At each corner of a mower's chassis the tubular guard has to be bolted on. Seen from the end, with distances from the machine's middle and heights from the ground, this part closes a bay between a side plate at 318 to 323 and, at the rear only, a gearbox support at 435 to 440, which ends 224 high. At the front a shelf, 150 to 155 high and reaching out to 435, meets it at the bottom instead. The guard comes with two M10 bolts at 342 and 400, both 240 high. Winching a dead machine uphill with its tracks locked pulls the guard rearward at 314, 338 high, with about 2,400 N a side. It lives in mud and spray. The yearly need is 1,200.

Four corners with the same bolt pattern call for one plate that can be turned over for the other hand. It is 8 mm S235, laser-cut and welded in. It spans from 318 to 440, so it laps both uprights, and it starts at 150 to meet the front shelf. The top is at 310.

The two 11 mm holes give the M10 bolts 1 mm of play for a welded guard. The tow pull acts inboard of both bolts, so the inner one takes 2,400 × 86 / 58 = 3.6 kN and the outer one is pressed with 1.2 kN. That bends the plate at the inner hole with 67 N m, or 42 MPa over the full height less the hole. The pull also acts 98 mm above the bolts, which twists the plate with 2,400 × 98 = 235 N m. If the guard's own frame takes none of that, the shear in a 5 mm plate is 176 MPa, and S235 yields at about 136 MPa. So the plate is 8 mm thick, which leaves 69 MPa, and a pull test still has to settle it. The guard fixes where the outer face stands, so the 3 mm over the chassis's usual 5 mm go inward. The program draws the plate about its middle, which therefore has to stand 1.5 mm further in than a 5 mm plate's. The designers of the side plates, front shelves and gearbox supports are asked to end them 3 mm sooner. The two outer corners are rounded to 10 mm, since they are exposed at the machine's end.

The part in CadQuery (millimetres):

```python
"""End plate."""

import cadquery as cq

CLEAR = {3: 3.4, 4: 4.5, 5: 5.5, 6: 6.6, 8: 9, 10: 11, 12: 13.5}  # clearance holes
PLATE = 5  # side plates and gearbox supports
END_PLATE_T = 8  # for the tow's twist; set its middle 1.5 further in than a 5 mm plate's, so that the outer face stays put; what meets the inner face ends 3 sooner
BAY_HALF = 318  # half the width between the side plates
SHELF_Y = 435
END_PLATE_Z = (150, 310)
GUARD_BOLT_Y = (342, 400)
GUARD_BOLT_Z = 240


def bolt_plate(y0, y1, z0, z1):
    """An upright plate with the guard's two bolt holes, rounded on its outer edge."""
    return (
        cq.Workplane("YZ")
        .moveTo((y0 + y1) / 2, (z0 + z1) / 2)
        .rect(y1 - y0, z1 - z0)
        .pushPoints([(y, GUARD_BOLT_Z) for y in GUARD_BOLT_Y])
        .circle(CLEAR[10] / 2)
        .extrude(END_PLATE_T / 2, both=True)
        .edges("|X and >Y")
        .fillet(10)
    )


result = bolt_plate(BAY_HALF, SHELF_Y + PLATE, *END_PLATE_Z)
```
